When the battery drops into our robot, its plug pushes a floating socket downward with up to 40 N. Something has to back that socket from below and still leave it free to shift sideways, 0.5 mm each way along its length and across it.

Take the socket's centre as datum. The socket measures 15.5 x 5.2 mm, with ears that make it 20.5 mm long at its lower end. Two bosses, 5.6 mm in diameter, stand 14 mm to either side along its length, pre-drilled for 2.2 mm tapping screws. Their ends lie 0.1 mm below the socket's back. Leads leave that back within a middle area of 13.5 x 3.2 mm. They are already soldered on when your piece is fitted. Two a year.

A flat plate across the two bosses does the job. The bosses' ends set the 0.1 mm of endwise play, so tight screws can't clamp the socket. The plate is 34 x 9.2 mm and 2 mm thick, with 2.5 mm screw holes.

With the leads already soldered, a closed window would be useless. Mine is 15.1 mm wide and open to one long edge, so the plate slides in past them. A 2.2 mm strip along the other edge joins the two halves.

In a window no larger than the leads' area, leads at its rim could take away all of the socket's 0.5 mm of shift lengthwise and toward the strip. So mine is 0.8 mm larger on each of these three sides: 0.5 mm for the shift, 0.15 mm for the screws' play in their holes and 0.15 mm for the sintering. That puts its closed edge 2.4 mm from the socket's middle line.

The socket rests on the plate at both ends, between the window and the screws. Each end takes 20 N about 5.1 mm from its screw, and beside the screw's hole 20 x 5.1 / 4.5 mm³ gives 23 MPa, which PA12 bears. I sinter it lying flat, so the layers lie in the plane that bends.

The part in build123d (millimetres):

```python
"""Socket keeper. Backs the battery's socket against the push of the plug, and leaves it free to find it.

x runs along the socket, and the socket's centre lies above the origin. The plate's upper face is on z = 0, against
the bosses' ends and 0.1 mm below the socket's back. PLUG_Y is the socket's place in the robot; it doesn't shape the plate.
"""

from build123d import *

PLUG = (15.5, 5.2, 8)
PLUG_Y = -41.2
PLUG_WINDOW = (13.5, 3.2)  # the area that the leads leave by
LEAD_ROOM = 0.8  # beside that area: 0.5 for the socket's shift, 0.15 for the screws' play and 0.15 for the sintering
KEEPER_T = 2
KEEPER_SCREW_X = 14


def both(xs):
    return [s * x for x in xs for s in (-1, 1)]


KEEPER_SCREWS = [(x, PLUG_Y) for x in both([KEEPER_SCREW_X])]

with BuildPart() as keeper:
    with BuildSketch():
        RectangleRounded(2 * KEEPER_SCREW_X + 6, PLUG[1] + 4, 2)
        with Locations((0, PLUG_WINDOW[1] / 2 + LEAD_ROOM)):  # open to one side for the leads
            Rectangle(PLUG_WINDOW[0] + 2 * LEAD_ROOM, 10, align=(Align.CENTER, Align.MAX), mode=Mode.SUBTRACT)
        with Locations([(x, 0) for x, _ in KEEPER_SCREWS]):
            Circle(2.5 / 2, mode=Mode.SUBTRACT)
    extrude(amount=-KEEPER_T)

result = keeper.part
```
